Please design the base of a desk webcam's stand. It is also the ballast: the product weighs 190 g, and at least 50 g of that should be here.

Datum: centre of the underside, z up. The top is at z = 6, and the yoke turns 0.3 above it.
- Pan bush on the centre: knurled body 11.08 diameter, from z = 1.6 up to a flange 12.5 x 0.8 whose top is at z = 6.3.
- Pan spring round the bush: 14.2 outside, pushing up with 10 N on a face at z = 3.5. A 14.5 washer turns below it.
- Sole: disc 56.6 x 1.2, flush with the underside; round the tripod socket it bulges down and leaves room 14 across to z = -1.2.
- Five rubber feet, 12 across with a 6 flat below, on a 24.3 radius, the first at -46°, plugs 5.6 diameter reaching z = 4.
- Tripod socket at 134°, radius 15: knurled body 10.08 diameter, z = -1.2 to 4.5.

Keep it within 70 across. A finger presses the camera with up to 4 N, 32 from the centre. Indoor use, in full view. 100,000 a year.

Weight decides the material. Die-cast zinc gives about 73 g; the same shape in ABS would give about 11 g. Casting also forms the seats in one piece; the two for knurled parts are then milled to size. Paint covers what shows.

The disc is 68 mm across, enough to surround the feet, and leaves room for paint and casting tolerance within the 70. The feet stand on a 27.8 radius, because on the brief's 24.3 the stand would tip under the finger: midway between two feet, even the outer edge of their flats would be only 24.3 x cos 36° + 3 = 22.7 mm from the centre, so 4 N would turn it with 4 x 9.3 = 37 N mm, while the 1.86 N weight, centred about 3.5 mm toward the finger, would hold 1.86 x 19.2 = 36. On 27.8 that edge is 25.5 mm out, and 4 x 6.5 = 26 N mm stands against 1.86 x 22 = 41, without counting the 14 g or so that the wider disc and sole add to the product's 190. The sole has to follow: its designer is asked for a disc of 63.6 mm instead of 56.6, with the holes for the feet on the 27.8 radius. The top of the base is a 2.5 mm skin, with pockets below so that no thick lump is left to shrink. Ribs 2 mm thick run from the hub to each foot's boss, which carries the finger's load into the feet.

The centre bore is 11 mm for the knurled bush, with a recess for its flange. Under the skin a 16 mm room clears the pan spring and gives it its face at z = 3.5. The foot holes narrow to 5 mm, so the 5.6 mm plugs are squeezed, and end at 4.2 mm.

The socket's boss reaches 1.2 mm below the underside to hold the whole knurled length, and 1.5 mm of metal closes the hole above. Pocket walls have 2° of draft.

The model, in CadQuery:

```python
"""Base. As cast, the two seats are smaller by stock."""

import math
import cadquery as cq

DRAFT = 1
CAST_DRAFT = 2
PLAY = 0.2
ROOT_R = 0.4  # at the foot of walls, ribs and bosses
FOOT_R = 27.8  # on 24.3, a finger on the camera would tip the stand
FOOT_ANGLE = -46
FEET = 5
BASE_D, BASE_TOP_D, BASE_H, BASE_RIM_H, COVE_R = 68, 61.5, 6, 2.8, 9
SKIN, RIB, HUB_BORE, PLUG_D, PLUG_L = 2.5, 2, 16, 5, 4
SOLE_D = 63.6
SOLE_T = 1.2
PLINTH_W = 17.6
PLINTH_H = 2.4
SOCKET_D = 10
SOCKET_L = 6.8
SOCKET_R = 15
NOSE_L = 1.1
BLOCK_GAP = 0.3
PAN_SEAT_D = 11
PAN_FLANGE_D = 12.5
PAN_FLANGE_T = 0.8
SOCKET_Z = SOLE_T - PLINTH_H - NOSE_L
SOCKET_SPOT = SOCKET_R * -math.cos(math.radians(FOOT_ANGLE)), SOCKET_R * -math.sin(math.radians(FOOT_ANGLE))


def lean(height, angle=DRAFT):
    return height * math.tan(math.radians(angle))


stock = 0
socket_draft = 0

rim, under, hub, slope = BASE_D / 2, BASE_H - SKIN, HUB_BORE / 2, lean(BASE_H - SKIN, CAST_DRAFT)
bore, seat, flange = (PAN_SEAT_D - stock) / 2, BASE_H + BLOCK_GAP - PAN_FLANGE_T, PAN_FLANGE_D / 2 + PLAY
rebate, socket_end, socket_floor = SOLE_D / 2 + PLAY, SOCKET_Z + NOSE_L, SOCKET_Z + SOCKET_L
feet = [
    cq.Location((0, 0, 0), (0, 0, 1), FOOT_ANGLE + i * 360 / FEET) * cq.Location((FOOT_R, 0, 0))
    for i in range(FEET)
]

edge = [(rim - lean(BASE_RIM_H), BASE_RIM_H), (rim, 0), (rebate + lean(SOLE_T, CAST_DRAFT), 0), (rebate, SOLE_T), (bore, SOLE_T),
        (bore, seat), (flange - 0.05, seat), (flange, BASE_H), (BASE_TOP_D / 2, BASE_H)]
base = (
    cq.Workplane("XZ")
    .polyline(edge)
    .radiusArc(edge[0], -COVE_R)
    .close()
    .revolve(360, (0, 0, 0), (0, 1, 0))
)

# between rim, hub, ribs and bosses
plan = (
    cq.Sketch()
    .circle(BASE_TOP_D / 2)
    .circle(hub + RIB, mode="s")
    .push(feet)
    .circle(PLUG_D / 2 + RIB, mode="s")
    .reset()
    .push([foot * cq.Location((-FOOT_R / 2, 0, 0)) for foot in feet])
    .rect(FOOT_R, RIB, mode="s")
    .reset()
    .push([SOCKET_SPOT])
    .circle(PLINTH_W / 2, mode="s")
    .reset()
    .clean()
    .vertices()
    .fillet(2 * ROOT_R)
    .reset()
)
pockets = (
    cq.Workplane("XY", origin=(0, 0, SOLE_T))
    .placeSketch(plan)
    .extrude(under - SOLE_T, taper=CAST_DRAFT)
    .faces(">Z")
    .edges()
    .fillet(ROOT_R)
)
base = base.cut(pockets)

# for the pan spring
room = (
    cq.Workplane(obj=cq.Solid.makeCone(hub + slope, hub, under))
    .faces(">Z")
    .edges()
    .fillet(ROOT_R)
)
base = base.cut(room)

plug = cq.Solid.makeCone(PLUG_D / 2 + slope, PLUG_D / 2, PLUG_L + PLAY)
for foot in feet:
    base = base.cut(cq.Workplane(obj=plug.moved(foot)))

# the socket's boss stands on the floor of the sole's bulge
boss = (
    cq.Workplane(cq.Plane((*SOCKET_SPOT, SOLE_T), (1, 0, 0), (0, 0, -1)))
    .circle(SOCKET_D / 2 + RIB - 0.3)
    .extrude(SOLE_T - socket_end, taper=DRAFT)
)
socket = (
    cq.Workplane(cq.Plane((*SOCKET_SPOT, socket_floor), (1, 0, 0), (0, 0, -1)))
    .circle((SOCKET_D - stock) / 2)
    .extrude(socket_floor - socket_end, taper=-socket_draft)
)
base = base.union(boss).cut(socket)

result = base
```
